Four of these form a gripper that pulls tool holders into a spindle. Lengths run rearward from the gripper's front end.

- Pull stud: knob 13 mm, neck 9 mm, with a 15° shoulder whose 13 mm edge lies at 8.3 mm.
- Pull: 3.2 kN, shared by the four.
- Ejector, which pulls the gripper: a 13.5 mm head from 18.8 to 38 mm, then a 10 mm neck up to a collar at 48.5 mm.
- Spindle bore: 21 mm, which keeps the gripper shut; when clamped, it begins 2.5 mm behind the front end. 6 mm further forward, a 26 mm recess surrounds the first 6 mm of the gripper, which must open far enough there to pass the knob.
- A garter spring of 2.4 mm coil, seated on 15.4 mm at 44.5 mm, squeezes the rear ends together.
- Each petal slides at every tool change and is greased monthly.
- 6,000 a year.

The petal is a rocking lever: hook in front, foot behind the ejector's head, and a tail that the garter spring pulls inward to swing the hook out.

Four petals come from one spring steel ring. It is turned, slit to thin bridges, hardened and ground whole, then parted by wire. So all four share the same hook and land, and each carries its 800 N.

Head and foot are 20.9 mm across, 0.1 mm under the bore; the stem between them is 16.6 mm. Its section is about 64 mm² for the four, so the pull gives 50 MPa before bending. The hook closes to 10 mm, and its flank has the stud's 15°.

The tail's bore widens by 4° a side, which gives room to rock. At 4° the hooks clear about 13.5 mm, enough for the knob. Slits of 1.2 mm separate the petals. A cone inside the front end leads the stud in, and a 45° ramp behind the head closes the petal as it is drawn back.

The model, in build123d:

```python
"""Gripper petal. A quarter of the gripper. It rocks on its foot: the garter spring on its tail opens it in the recess, and the bore shuts it behind the knob."""

from math import radians, sqrt, tan
from build123d import *

LOCK_D = 21
KNOB_D = 13
STUD_ANGLE = 15
SLIDE_PLAY = 0.1
PETAL_L, PETAL_D, PETAL_BORE, HEAD_L, HEAD_LEAD, HOOK_D, HOOK_Z = 48, 16.6, 13.6, 5.5, 2.5, 10, 8.3
FOOT_Z, FOOT_BORE, SLIT_W, PETAL_SWING = 38, 10.1, 1.2, 4  # open, the hooks clear 13.5
GARTER_Z = 44.5
GARTER_SEAT = 15.4
GARTER_GROOVE_W = 3.15
CUT = Mode.SUBTRACT


def turned(*corners, mode=Mode.ADD):
    """Revolves a half section whose corners are (diameter, z)."""
    with BuildSketch(Plane.XZ) as half:
        Polygon(*[(d / 2, z) for d, z in corners], align=None)
    revolve(half.sketch, Axis.Z, mode=mode)


def groove(outer, inner, z0, width):
    turned((inner, z0), (outer, z0), (outer, z0 + width), (inner, z0 + width), mode=CUT)


HOOK_FLANK = [(d, HOOK_Z + (d - KNOB_D) / 2 * tan(radians(STUD_ANGLE))) for d in (HOOK_D, PETAL_BORE)]


def petal_sector():
    with BuildSketch() as sector, Locations((SLIT_W / sqrt(2), 0)):
        Polygon((0, 0), (LOCK_D, -LOCK_D), (LOCK_D, LOCK_D), align=None)
    return sector.sketch


land = LOCK_D - SLIDE_PLAY
ramp, tail_bore = (land - PETAL_D) / 2, FOOT_BORE + 2 * (PETAL_L - FOOT_Z) * tan(radians(PETAL_SWING))
with BuildPart() as petal:
    turned((PETAL_BORE, 0), (land - 2 * HEAD_LEAD, 0), (land, HEAD_LEAD), (land, HEAD_L), (PETAL_D, HEAD_L + ramp),
           (PETAL_D, FOOT_Z - ramp), (land, FOOT_Z), (land, PETAL_L), (tail_bore, PETAL_L), (FOOT_BORE, FOOT_Z),
           (PETAL_BORE, FOOT_Z), *reversed(HOOK_FLANK), (HOOK_D, HOOK_Z / 2))
    groove(LOCK_D, GARTER_SEAT, GARTER_Z - GARTER_GROOVE_W / 2, GARTER_GROOVE_W)
    extrude(petal_sector(), PETAL_L, mode=Mode.INTERSECT)

result = petal.part
```
